Design the block that closes the plain end of a hand slide, opposite its knob.

Take the centre of the block's inner face as datum, x across, y up, z outward.

- Two 8 mm g6 rods end here at x ±17, y 0. Their ends are tapped M5 and chamfered 0.5 mm. The slider sets their true pitch, which can differ from 34 mm by up to 0.2 mm.
- The slide screw's journal runs at x 0 in a bought flanged bush, 8 mm outside with a 4 mm spigot. Its flange lies on the inner face.
- The block stands on a surface at y -10, and M4 screws come up through it at x ±8.5, z 5.
- Another slider passes overhead at y 10.5.

If the needle hits a part, one rod end may push up or down with 160 N. The slide must not bind. Each machine has two, so 600 a year.

Two rods, one bush and two mounting screws have to share a small block, and the rods must not fight the slider. The block is milled from aluminium 6061-T6, 50 x 20 x 10 mm. Its top at y 10 clears the passing slider by 0.5 mm.

Both rod seats and the bush seat are cut from the inner face, so their positions come from one set-up. One rod seat is round. The other is a slot with 0.2 mm of float each way along the pitch. The rod finds its place from the slider, and an M5 screw then pulls it tight.

The slot's sides still set the rod's height. The seats are 2 mm deep. Their 0.4 mm lead-in and the rod's chamfer leave 1.1 mm. In the round seat that gives 160 / (8 x 1.1) = 18 MPa, which the aluminium takes easily.

The slot's flat sides touch the round rod only along a line, which 160 N would press to a width of about 0.23 mm by Hertz's formula: 160 / (0.23 x 1.1) = 632 MPa, and the aluminium yields at about 276 MPa. So friction under the M5 screw's pull must carry the load there. Tightened to 3 N m, the screw pulls with about 3 / (0.2 x 0.005) = 3000 N. At a friction of 0.15 that holds 450 N, well over 160 N. The rod's end presses on a ring 7 mm outside and 5.5 mm inside, 14.7 mm2, with 204 MPa, so the screw should not be tightened much further.

Counterbores sink the M5 heads 5.2 mm and leave 2.8 mm of metal under them. The M4 threads run up between the bush seat and these counterbores, with 2.5 mm of wall on one side and 1.7 mm on the other.

The model, in OpenSCAD:

```openscad
// Tail block.

$fn = 96;
eps = 0.01;

SIDES = [-1, 1];
PITCH = 0.7;               // M4
CLEARANCE = 5.5;           // M5
COUNTERBORE = [9.5, 5.2];  // M5: diameter, depth
DRILL_POINT = 140;
LEAD_IN = 0.4;

SLIDE_W = 50;
BLOCK_T = 10;
BLOCK_H = 20;
ROD_D = 8;
ROD_PITCH = 34;
ROD_SEAT = 2;
ROD_FLOAT = 0.2;  // each way along the pitch
BUSH_D = 8;
BUSH_L = 4;
BLOCK_SCREW_PITCH = 17;
THREAD_D = 4;
THREAD_DEPTH = 9.5;

// The holes go down from the origin.

module lead_in(d) {
    translate([0, 0, -2 * LEAD_IN])
        cylinder(h = 2 * LEAD_IN + eps, r1 = d / 2 - LEAD_IN, r2 = d / 2 + LEAD_IN + eps);
}

module for_cap_screw(depth) {
    translate([0, 0, -depth])
        cylinder(h = depth, d = CLEARANCE);
    translate([0, 0, -COUNTERBORE[1]])
        cylinder(h = COUNTERBORE[1] + eps, d = COUNTERBORE[0]);
    lead_in(COUNTERBORE[0]);
}

module tapped(d, depth) {
    r = d / 2;
    core = r - PITCH / 2;
    core_depth = depth + 2 * PITCH;
    point = core / tan(DRILL_POINT / 2);
    rotate_extrude()
        polygon([
            [0, eps], [r, eps], [r, -depth], [core, -depth],
            [core, -core_depth], [0, -core_depth - point]
        ]);
}

module seat(d, depth, stretch = 0) {
    translate([0, 0, -depth])
        linear_extrude(height = depth + eps)
            if (stretch > 0)
                hull()
                    for (side = SIDES)
                        translate([side * stretch, 0])
                            circle(d = d);
            else
                circle(d = d);
    lead_in(d);
}

// The first rod is located. The second lies in a short slot, finds its pitch from the slider, and is then screwed tight.
module rod_seats() {
    translate([-ROD_PITCH / 2, 0, 0])
        seat(ROD_D, ROD_SEAT);
    translate([ROD_PITCH / 2, 0, 0])
        seat(ROD_D, ROD_SEAT, stretch = ROD_FLOAT);
}

difference() {
    translate([-SLIDE_W / 2, -BLOCK_H / 2, 0])
        cube([SLIDE_W, BLOCK_H, BLOCK_T]);

    for (side = SIDES)
        translate([side * ROD_PITCH / 2, 0, BLOCK_T])
            for_cap_screw(BLOCK_T);

    mirror([0, 0, 1]) {
        rod_seats();
        seat(BUSH_D, BUSH_L + 0.2);
    }

    for (side = SIDES)
        translate([side * BLOCK_SCREW_PITCH / 2, -BLOCK_H / 2, BLOCK_T / 2])
            rotate([90, 0, 0])
                tapped(THREAD_D, THREAD_DEPTH);
}
```
